- Job: the backbone of a six-wheeled field rover. It joins the wheel arms' yokes and houses battery and drive board. One is needed.
- Datum: middle of its underside, x right, y to the rear, z up.
- A 380 mm long deck lies 37 mm above the underside, on ten pillars at x ±30, y -180, -80, -30, 120 and 180.
- Three yokes hang below, with M3 screws at x ±15, 8 mm before and behind y -150, 0 and 150.
- Inside: a drive board 84 x 138 mm centred at y -105, and a pack 46 x 140 x 30 mm that slides out at the rear.
- The board stands on six M3 clinch standoffs at x ±36, y -169, -91 and -41, and a converter on two at x -23, y -24 and 32. M3 clinch nuts hold the pack's tray to the floor at x ±15, y 72 and 120, and its door to the rear wall at x ±32, z 20.
- Three motor plugs a side enter at y -135, -119 and -103, z 15. Cables pass at z 29: left at y 50, right at y -89, 50 and 80.
- A tool bracket bolts to the front with M4 at x ±6.5, z 13 and x ±24, z 26.
- Nuts under the deck limit the width to 93 mm.
- Load: 85 N, at worst carried by the end yokes alone. Dry, dusty field.

The board needs 84 mm inside and the deck's nuts allow 93 outside, so I make a channel 90 mm wide, with 86 inside. It is laser-cut from 2 mm 5052, which takes a 2 mm inside bend, and bent up on all four sides. The corners are left open by 7 mm, so the walls fold without meeting.

The rear wall has a 52 mm gate, cut through the bend as well, so that the pack slides out level. The cable seats are open to the top edge, and a finished cable drops in with its grommet.

Those seats are the weak spot. At y 50 both walls are cut down to 23 mm. With 85 N in the middle and supports 300 mm apart, the moment there is 42.5 x 100 = 4250 N mm. Over 585 mm³ that is about 7 MPa, which is little for this alloy.

The holes for the board's standoffs at x ±36 lie 3 mm from the bends, so they are drilled after bending and stay round.

The part in build123d (millimetres):

```python
"""Frame channel."""

from build123d import *

UP = (0, 0, 1)
DOWN = (0, 0, -1)
FRONT = (0, -1, 0)
REAR = (0, 1, 0)
SIDES = (-1, 1)
ON_FLOOR = (Align.CENTER, Align.CENTER, Align.MIN)
HANGING = (Align.CENTER, Align.CENTER, Align.MAX)
CLEAR = {2: 2.4, 2.5: 2.9, 3: 3.4, 4: 4.5}
CLINCH_HOLE = {3: 4.2, 4: 5.4}
SHEET, BEND_R = 2, 2
BEND_OUT = BEND_R + SHEET
AXLE_PITCH = 150
AXLES = (-AXLE_PITCH, 0, AXLE_PITCH)
YOKE_SCREWS = [(x, y) for x in (-15, 15) for y in (-8, 8)]
DECK_Z = 130
DECK_L = 380
DECK_T = 3
CHANNEL_Z, CHANNEL_W, CHANNEL_CORNER, BATTERY_GATE = 90, 90, 7, 52
CHANNEL_H = DECK_Z - DECK_T - CHANNEL_Z
STANDOFF_X, CARRIER_ROW, DECK_ROWS, RISER_ROWS = 30, -180, (-80, -30), (120, 180)
STANDOFFS = [(s * STANDOFF_X, y) for y in (CARRIER_ROW, *DECK_ROWS, *RISER_ROWS) for s in SIDES]
GROMMET_HOLE = 12
GROMMET_Z = 119
GROMMET_GATE = 8
CONTROL_GROMMET, HARNESS_GROMMET, STOP_GROMMET = -89, 50, 80
WALL_GROMMETS = [(-1, HARNESS_GROMMET), (1, CONTROL_GROMMET), (1, HARNESS_GROMMET), (1, STOP_GROMMET)]
SLIDE_SCREWS = [(s * 15, y) for s in SIDES for y in (72, 120)]
DOOR_SCREW_X = 32
DOOR_SCREW_Z = 20
BOOST_AT = (-23, 4)
BOOST_SCREWS = 56
BOOST_POSTS = [(BOOST_AT[0], BOOST_AT[1] + e * BOOST_SCREWS / 2) for e in SIDES]
DRIVE_Y = -105
DRIVE_LIFT = 8
BOARD_T = 1.6
DRIVE_HOLES = [(s * 36, y) for s in SIDES for y in (-64, 14, 64)]
DRIVE_POSTS, DRIVE_TOP = [(x, DRIVE_Y + y) for x, y in DRIVE_HOLES], CHANNEL_Z + DRIVE_LIFT + BOARD_T
MOTOR_ROWS = (-30, 2, -14)
PLUG_WINDOW = (12, 12)
PLUG_WINDOW_Z = DRIVE_TOP + 5.4
BRACKET_SCREWS = [(s * x, z) for s in SIDES for x, z in ((6.5, 103), (24, 116))]  # x, and height above the ground; in reach from the front with the tool arm on its bracket


def facing(point, way):
    """A place whose z axis points along way."""
    return Plane(origin=point, z_dir=way).location


def drill(d, depth, points, way=UP):
    """Holes that go in from the points, on a face that looks along way."""
    with Locations(*[facing(p, way) for p in points]):
        Cylinder(d / 2, depth, align=HANGING, mode=Mode.SUBTRACT)


def bent_u(width, height, plane):
    """The section of a U of sheet: web on the plane's x axis, legs along its y axis."""
    with BuildSketch(plane) as sketch:
        Rectangle(width, height, align=(Align.CENTER, Align.MIN))
        fillet(sketch.vertices().group_by(Axis.Y)[0], BEND_OUT)
        with Locations((0, SHEET + height)):
            RectangleRounded(width - 2 * SHEET, 2 * height, BEND_R, mode=Mode.SUBTRACT)
    return sketch.sketch


def wall_openings(side):
    """The grommets' seats and the motor plugs' windows in one wall: along y, and up from the channel's underside."""
    seats = [(y, GROMMET_Z - CHANNEL_Z) for s, y in WALL_GROMMETS if s == side]
    with BuildSketch() as openings:
        with Locations(*seats):
            Circle(GROMMET_HOLE / 2)
            Rectangle(GROMMET_GATE, GROMMET_HOLE, align=(Align.CENTER, Align.MIN))
        with Locations(*[(DRIVE_Y + y, PLUG_WINDOW_Z - CHANNEL_Z) for y in MOTOR_ROWS]):
            RectangleRounded(*PLUG_WINDOW, 1)
    return openings.sketch


with BuildPart() as channel:
    extrude(bent_u(CHANNEL_W, CHANNEL_H, Plane.XZ), DECK_L / 2 - CHANNEL_CORNER, both=True)
    extrude(bent_u(DECK_L, CHANNEL_H, Plane.YZ), CHANNEL_W / 2 - CHANNEL_CORNER, both=True)
    with Locations((0, DECK_L / 2, 0)):
        Box(BATTERY_GATE, 2 * CHANNEL_CORNER, CHANNEL_H, align=ON_FLOOR, mode=Mode.SUBTRACT)
    drill(CLEAR[3], SHEET, STANDOFFS + [(x, axle + y) for axle in AXLES for x, y in YOKE_SCREWS], DOWN)
    drill(CLINCH_HOLE[3], SHEET, DRIVE_POSTS + BOOST_POSTS + SLIDE_SCREWS, DOWN)
    for side in SIDES:
        extrude(Plane.YZ.offset(side * CHANNEL_W / 2) * wall_openings(side), SHEET, both=True, mode=Mode.SUBTRACT)
    drill(CLINCH_HOLE[4], SHEET, [(x, -DECK_L / 2, z - CHANNEL_Z) for x, z in BRACKET_SCREWS], FRONT)
    drill(CLINCH_HOLE[3], SHEET, [(s * DOOR_SCREW_X, DECK_L / 2, DOOR_SCREW_Z) for s in SIDES], REAR)

result = channel.part
```
